Under a robot's pelvis, an upright shaft turns the whole leg. This part joins that shaft to the hip joint and to the two links that swing the leg.

- Datum: the shaft's axis.
- Above: the shaft's 36 mm flange, with an 8 mm spigot and four M3 screws on a 27 mm circle.
- Also above: a 5 mm upright stop pin, 23 mm behind the axis.
- Below: two joint lugs, ahead of and behind the axis. Each has two M3 screws, 15.3 mm out and 8 mm to each side, and a 3 mm pin between them.
- Below: two 28 mm ball seats, 46 mm ahead and 16 mm to each side, each with an 8 mm spigot and four M2 screws on a 23.4 mm circle.
- Each link pushes or pulls with up to 520 N, at up to 34° from upright.
- The leg turns 15° in and 30° out, close to its neighbour.
- Forty a year, for indoor use.

Everything here bolts to one of two parallel faces, so a flat plate does the job. It is laser-cut from 6.35 mm 6061-T6, then drilled, tapped and reamed.

The outline is an oblong, 63 by 102 mm. Its rear end is a half circle about the turning axis, so it sweeps no extra room there. Its front end just encloses the ball seats: their outer edges lie 31.46 mm from the centre of a 31.5 mm radius.

Both links together press with 1,040 N, 28 mm ahead of the shaft's flange. That is 29 N m on a section of 63 × 6.35 mm, or about 69 MPa, well below the alloy's 275.

Reamed holes centre the shaft and the ball seats, and spring pins place the lugs. One round spigot or pin leaves each of these free to turn, so the screws that clamp it also set its angle to the plate: the shaft's four by their countersunk heads, the others within the play of their holes. The stop pin is pressed into a hole 0.02 mm under its size. All threads run through the plate, so none ends in a blind hole.

CAD program (CadQuery, mm):

```python
"""Hip disc. Drawn underside up."""

from math import cos, radians, sin
import cadquery as cq

BOTH = (1, -1)
lead_in = 0.3
tight = 0.01
dowel_d = 3
plate_t = 6.35
lug_screws, lug_pin = [(15.3, 8), (15.3, -8)], (15.3, 0)
seat_screw_r = 11.7
spigot_d = 8
hip_seat = (16, -46)
disc_w, disc_reach = 63, 39
yaw_screw_r = 13.5
stop_d = 5
stop_r = 23


def ring(r, count, start=0):
    return [(r * cos(radians(start + 360 * k / count)), r * sin(radians(start + 360 * k / count))) for k in range(count)]


lug_holes = [(y, side * x) for side in BOTH for x, y in lug_screws]
lug_pins = [(lug_pin[1], side * lug_pin[0]) for side in BOTH]
seat_screws = ring(seat_screw_r, 4, 45)
yaw_screws = ring(yaw_screw_r, 4, 45)

ball_x, ball_y = hip_seat
ball_seats = [(side * ball_x, ball_y) for side in BOTH]
ball_screws = [(bx + x, by + y) for bx, by in ball_seats for x, y in seat_screws]
stop_hole_d = stop_d - 2 * tight

# the far face, looking toward -Z, with y kept upright
far_face = cq.Workplane(cq.Plane(origin=(0, 0, -plate_t), xDir=(-1, 0, 0), normal=(0, 0, -1)))

result = (
    cq.Workplane("XY")
    .pushPoints([(0, -disc_reach / 2)])
    .slot2D(disc_reach + disc_w, disc_w, 90)
    .extrude(-plate_t)
    # Tapped holes and a pin hole for each of two lugs, and a pilot and tapped holes for each ball seat.
    .pushPoints(lug_holes)
    .hole(3)
    .pushPoints(lug_pins)
    .hole(dowel_d)
    .pushPoints(ball_seats)
    .cskHole(spigot_d, spigot_d + 2 * lead_in, 90)
    .pushPoints(ball_screws)
    .hole(2)
    .pushPoints(yaw_screws)
    .hole(3)
    # Reamed holes with a lead-in
    .copyWorkplane(far_face)
    .pushPoints([(0, 0)])
    .cskHole(spigot_d, spigot_d + 2 * lead_in, 90)
    .pushPoints([(0, stop_r)])
    .cskHole(stop_hole_d, stop_hole_d + 2 * lead_in, 90)
)
```
